We need 4 million stator sheets a year, for 200,000 fan motors with a stack 10 mm high.

The stack slides on a tube of 11.95 mm diameter. Round it turns a four-pole magnet with a bore of 37.15 mm, anticlockwise seen from above, at 7,500 rpm. Keep at least 0.3 mm of air between them.

The motor has a single phase, with one coil of 60 turns of 0.4 mm wire on each of four teeth, over 0.8 mm plastic liners. It must not come to rest at a dead point. The winding machine needs an opening of 2 mm or more.

The magnet drives about 60 µWb through a tooth. At the current limit, expect the flux density to rise by 40%.

Flux alternates at 7,500 / 60 × 2 = 250 Hz, so the stack needs thin, low-loss sheets. Twenty to a stack makes each 0.5 mm, in electrical steel M400-50A. At this volume a progressive die stamps them, with the 12 mm bore as pilot.

Teeth are 5 mm wide: 60 µWb over 5 × 10 mm is 1.2 T, or 1.7 T at the current limit. The yoke is 2.5 mm at its narrowest, half a tooth, because the flux divides there.

The outer edge of each pole shoe is an eccentric arc. The air gap narrows from about 1.2 mm to 0.4 mm the way the rotor turns, which pulls the resting magnet off the dead point.

Slot mouths are 2.5 mm, clear of the winding limit. The thinnest horn is 0.7 mm, more than the sheet's thickness, so it can be punched. Slot corners have a 0.25 mm radius.

CAD program (FreeCAD, mm):

```python
"""Lamination. The dimples that interlock the stack are left out"""

from math import cos, radians, sin
import FreeCAD as App
import Part
from FreeCAD import Vector

POLES = 4
SHEET_T = 0.5
STACK_BORE = 12
SHOE_R = (17.3, 18, 18.2)  # the air gap narrows the way the rotor turns, so it parks 5 degrees past dead centre
TOOTH_W, TOOTH_ROOT, TOOTH_END, SHOE_W, HORN_R, SLOT_MOUTH, SLOT_CORNER_R = 5, 9.5, 15, 14, 16.6, 2.5, 0.25


def polar(r, angle):
    return Vector(r * cos(radians(angle)), r * sin(radians(angle)), 0)


def slot_outline():
    """The winding slot between the teeth on +x and +y, and its mouth."""
    side = SLOT_MOUTH / 2
    half = [Vector(TOOTH_ROOT, TOOTH_W / 2, 0), Vector(TOOTH_END, TOOTH_W / 2, 0), Vector(TOOTH_END, SHOE_W / 2, 0)]
    half += [polar(r, 45) + polar(side, -45) for r in (HORN_R, max(SHOE_R) + 1.5)]
    return half + [Vector(p.y, p.x, 0) for p in reversed(half)]


def shoe_arc(turn):
    return [polar(r, turn + angle) for r, angle in zip(SHOE_R, (-45, 0, 45))]


turns = [i * 360 / POLES for i in range(POLES)]

outline = []
for turn in turns:
    start, middle, end = shoe_arc(turn)
    next_start = shoe_arc(turn + 360 / POLES)[0]
    outline += [Part.Arc(start, middle, end).toShape(), Part.LineSegment(end, next_start).toShape()]
sheet = Part.Face(Part.Wire(outline)).extrude(Vector(0, 0, SHEET_T))

points = slot_outline()
slot = Part.Face(Part.makePolygon(points + points[:1])).extrude(Vector(0, 0, SHEET_T))
upright = [e for e in slot.Edges if abs(e.Vertexes[0].Z - e.Vertexes[-1].Z) > SHEET_T / 2]
slot = slot.makeFillet(SLOT_CORNER_R, upright)
for turn in turns:
    sheet = sheet.cut(slot.rotated(Vector(0, 0, 0), Vector(0, 0, 1), turn))

result = sheet.cut(Part.makeCylinder(STACK_BORE / 2, SHEET_T))
Part.show(result)
```
